This part gives a cabinet heater's 50 W to still air at 20 °C, fanless and upright, and should rise no more than 110 K. Take its flat back as z = 0 and its middle as y = 0. A bare aluminium block, 33.5 wide and 13.5 deep, is drawn against that back on the centre line, from y = -67 to 75, by M3 screws into threads at y = 18 and 48; each carries 190 N of spring load. Those screws must also earth this part. Behind the block lies a bracket tray, 66 over its upturned sides, which reach from z = -14.9 to -0.5; the part must clear them outside. The panel is at z = -17.9. There is 17 mm of room in front and 100 mm of width. Panel screw heads, 8 across, sit at y = ±83. A 30 x 50 label needs a flat place in front. We need 2,000 a year, with little money for tools.

Everything here runs along one axis, so I extrude it in 6063-T6 and saw it to 150 mm, which leaves 4 mm to the panel screw heads. The die costs far less than a casting tool.

The section is 88 mm wide and about 520 mm round, so it has 0.08 m². At 6.8 W/m²K that is 1.84 K/W, or 92 K at 50 W. Eight fins stand 10 mm high in front. Behind are four more, 13.5 deep, flush with the block, and two legs 66.8 apart that clear the tray by 0.4 a side. Thin fins taper from 2.4 to 1.3 mm and all corners are rounded by 0.5, for the die.

The middle channel is 34.6 wide between fin roots, which leaves 33.6 of flat for block and label. The 3 mm web takes 90 degree countersinks 1.45 deep. They are cut after black anodising, so the screws' toothed washers bite bare metal and earth the body.

CAD program (CadQuery, mm):

```python
"""Finned body."""

import cadquery as cq

LENGTH, WIDTH, WEB = 150, 88, 3
FIN_X, FIN_PITCH, FIN_ROOT, FIN_TIP = 18.5, 8, 2.4, 1.3
FIN_UP, FIN_DOWN, RIM, RIM_ROOT = 10, 13.5, 2.5, 3.8
LEG, LEG_HEIGHT, DIE_R = 2.2, 15, 0.5
LEG_INSIDE = FIN_X + 2 * FIN_PITCH - LEG / 2
ELEMENT_Y, ELEMENT_SCREW_PITCH = 33, 30
ELEMENT_SCREWS = [(0, ELEMENT_Y + s * ELEMENT_SCREW_PITCH / 2) for s in (-1, 1)]
M3_CLEAR = 3.4
COUNTERSINK = 6.3


def both_sides(half):
    """A symmetric row of points from its right half."""
    return [(-u, v) for u, v in reversed(half) if u] + half


def body_section():
    """The extruded profile, with the web's underside at 0."""
    fin = [(-FIN_ROOT / 2, 0), (-FIN_TIP / 2, 1), (FIN_TIP / 2, 1), (FIN_ROOT / 2, 0)]
    upper = [(FIN_X + i * FIN_PITCH + u, WEB + v * FIN_UP) for i in range(3) for u, v in fin]
    lower = [(FIN_X + i * FIN_PITCH + u, -v * FIN_DOWN) for i in range(2) for u, v in fin]
    rim = [
        (WIDTH / 2 - RIM_ROOT, WEB),
        (WIDTH / 2 - RIM, WEB + FIN_UP),
        (WIDTH / 2, WEB + FIN_UP),
        (WIDTH / 2, 0),
    ]
    leg = [
        (LEG_INSIDE + LEG, 0),
        (LEG_INSIDE + LEG, RIM - LEG_HEIGHT),
        (WIDTH / 2, RIM - LEG_HEIGHT),
        (WIDTH / 2, -LEG_HEIGHT),
        (LEG_INSIDE, -LEG_HEIGHT),
        (LEG_INSIDE, 0),
    ]
    return both_sides(upper + rim + leg + lower[::-1])


body = (
    cq.Workplane("XZ")
    .polyline(body_section())
    .close()
    .extrude(LENGTH / 2, both=True)
    .edges("|Y")
    .fillet(DIE_R)
)

result = (
    body.copyWorkplane(cq.Workplane("XY", origin=(0, 0, WEB)))
    .pushPoints(ELEMENT_SCREWS)
    .cskHole(M3_CLEAR, COUNTERSINK, 90)
)
```
